Fork masts run on rollers that each need a short axle on a steel plate. This truck has eight, so 1,600 are needed a year.

- The plate is 15 mm thick, with a through hole of 40. Its far side must end flush, because at four of the eight places another roller passes there.
- The mast roller has a bore of 40 and a hub 23 long; its tyre is 29 wide and overhangs the hub at the outer end. It presses with up to 16 kN, square to the axle.
- A side roller comes as an insert, 32 in diameter and 22.5 long. It sits in the axle's free end and runs on a track 33 from the plate's near face. Its depth is adjusted with shims of up to 3 in all.
- Both rollers must be replaceable or adjustable at assembly without touching the joint to the plate.

The near side of the plate is filled by the roller and the far side must be flush, so the weld has to lie inside the plate. The stub gets a spigot of 39.95 that fills the hole, with an 8 mm bevel at its end. The weld fills that bevel from the far side and is ground flush. S355 suits the welding; the part is turned in two chuckings.

A collar of 48, 2 thick, sets the stub square on the plate and keeps the roller off it. The seat is 39.98, and a circlip groove follows directly behind the hub.

The free end is bored to 32.05, down to 6 from the plate, which leaves 1.5 for shims under the insert at its middle setting. The wall left round it is 4 mm, and 2.7 under the circlip groove. Where the bore starts, 16 kN acts 10.5 further out: 168 N m on 3,680 mm³, or 46 MPa. The stub ends at 30, 3 short of the side track.

The model, in CadQuery:

```python
"""Roller stub. Its spigot fills a hole through the plate, and is welded from the far side: the weld fills the bevel and is ground flush, and none lies under the roller.
The side roller is tried in its bore on shims, then set with retaining compound."""

import cadquery as cq

CHANNEL_T = 15
MAST_ROLLER_HUB = 23
STUB_D, STUB_L, STUB_COLLAR, STUB_SHOULDER, STUB_SPIGOT_L, STUB_BEVEL = 40, 30, 48, 2, CHANNEL_T, 8
THRUST_SEAT = 32
THRUST_FLOOR = 6
CIRCLIPS = {25: (23.9, 1.3, 1.2), 40: (37.5, 1.85, 1.75), 52: (55, 2.15, 2)}  # DIN 471 and 472: groove, its width, clip


def turned(profile):
    """The half section (diameter, z) of a round piece."""
    return cq.Workplane("XZ").polyline([(d / 2, z) for d, z in profile]).close()


def stub_section():
    groove, groove_w, _ = CIRCLIPS[STUB_D]
    d, clip, spigot, seat = STUB_D - 0.02, STUB_SHOULDER + MAST_ROLLER_HUB, STUB_D - 0.05, THRUST_SEAT + 0.05
    return [(0, -STUB_SPIGOT_L), (spigot - 2 * STUB_BEVEL, -STUB_SPIGOT_L), (spigot, STUB_BEVEL - STUB_SPIGOT_L), (spigot, 0), (STUB_COLLAR, 0), (STUB_COLLAR, STUB_SHOULDER), (d, STUB_SHOULDER),
            (d, clip), (groove, clip), (groove, clip + groove_w), (d, clip + groove_w), (d, STUB_L - 0.5), (d - 1, STUB_L),
            (seat + 1, STUB_L), (seat, STUB_L - 0.5), (seat, THRUST_FLOOR), (0, THRUST_FLOOR)]


result = turned(stub_section()).revolve(360, (0, 0, 0), (0, 1, 0))
```
